At each end of a welded steel load stand a beam ties two legs together and carries an aluminium guide rail. 100 a year. Datum: the beam's middle.

- Legs: 60 mm square tube, 980 mm apart between faces. The beam is welded between them, its top level with theirs.
- Rail: lies along the beam on two 18 mm high pads of 36 mm diameter, at ±400 mm along it and 10 mm outward from the centre line. An M8 screw through each pad pulls the rail down. It must be fitted after welding and painting, from below; the head is 13 mm across.
- A person may step on the middle: 1,000 N.
- The stand is carried by a vehicle, so weight matters.

The beam is a length of the same 60 mm square S235 tube as the legs, sawn square to 980 mm. Equal widths let the welds run flush.

A 3 mm wall is enough. A step of 1,000 N in the middle, taken as a free span, gives 245,000 N mm on a section modulus of 11,700 mm³, rounded corners counted: 21 MPa.

The rail's screws need the only other work. If a screw clamped the whole tube, it would squeeze the walls together. So each place has a 9 mm hole in the upper wall and a 15 mm one straight below it in the lower wall. The 13 mm head passes the lower wall and bears on the inside of the upper one. A short screw then does, and a key reaches it from below after painting. Both pairs sit 10 mm off the centre line, under the pads.

CAD program (build123d, mm):

```python
"""Side beam."""

from functools import cache
from build123d import *

def corners(u, v, centre=(0, 0)):
    """Places at plus and minus u and v; two of them if one is 0."""
    return [(centre[0] + a, centre[1] + b) for a in sorted({-u, u}) for b in sorted({-v, v})]


CLEAR = {3: 3.4, 4: 4.5, 5: 5.5, 6: 6.6, 8: 9, 10: 11, 12: 13.5, 16: 17.5, 20: 22}
MIDDLE = [(0, 0)]
STAND_W = 1750
STAND_L = 1100
TUBE = 60
TUBE_WALL = 3
TUBE_R = 6
HEAD_WAY = 15
PROFILE = (80, 160)
PROFILE_GRID = 40


def spot(axis, u, v, w):
    return Vector({"X": (w, u, v), "Y": (u, w, v), "Z": (u, v, w)}[axis])


def station(axis, w):
    return {"X": Plane.YZ.offset(w), "Y": Plane.XZ.offset(-w), "Z": Plane.XY.offset(w)}[axis]


def boss(d, w0, w1, at=MIDDLE, axis="Z", mode=Mode.ADD):
    with BuildSketch(station(axis, w0)) as rounds:
        with Locations(*at):
            Circle(d / 2)
    extrude(rounds.sketch, w1 - w0, dir=spot(axis, 0, 0, 1), mode=mode)


def hole(d, w0, w1, at=MIDDLE, axis="Z"):
    boss(d, w0, w1, at, axis, Mode.SUBTRACT)


def block(width, depth, w0, w1, at=MIDDLE, axis="Z", r=0, mode=Mode.ADD):
    with BuildSketch(station(axis, w0)) as outline:
        with Locations(*at):
            RectangleRounded(width, depth, r) if r else Rectangle(width, depth)
    extrude(outline.sketch, w1 - w0, dir=spot(axis, 0, 0, 1), mode=mode)


def window(width, depth, w0, w1, at=MIDDLE, axis="Z", r=0):
    block(width, depth, w0, w1, at, axis, r, Mode.SUBTRACT)


LEG_X = (STAND_W - TUBE) / 2
LEG_Y = (STAND_L - TUBE) / 2
UPRIGHT_X = STAND_W / 2 - PROFILE[0] / 2
PAD_X = UPRIGHT_X + PROFILE_GRID / 2
PAD_Y = LEG_Y - 2 * TUBE


def square_tube(w0, w1, axis):
    block(TUBE, TUBE, w0, w1, axis=axis, r=TUBE_R)
    window(TUBE - 2 * TUBE_WALL, TUBE - 2 * TUBE_WALL, w0, w1, axis=axis, r=TUBE_R - TUBE_WALL)


def profile_screw_holes(at):
    """The screw's head passes the lower wall and bears on the upper one."""
    hole(CLEAR[8], 0, TUBE / 2, at)
    hole(HEAD_WAY, -TUBE / 2, 0, at)


@cache
def make_side_beam():
    with BuildPart() as tube:
        square_tube(TUBE / 2 - LEG_Y, LEG_Y - TUBE / 2, "Y")
        profile_screw_holes(corners(0, PAD_Y, (PAD_X - LEG_X, 0)))
    return tube.part


result = make_side_beam()
```
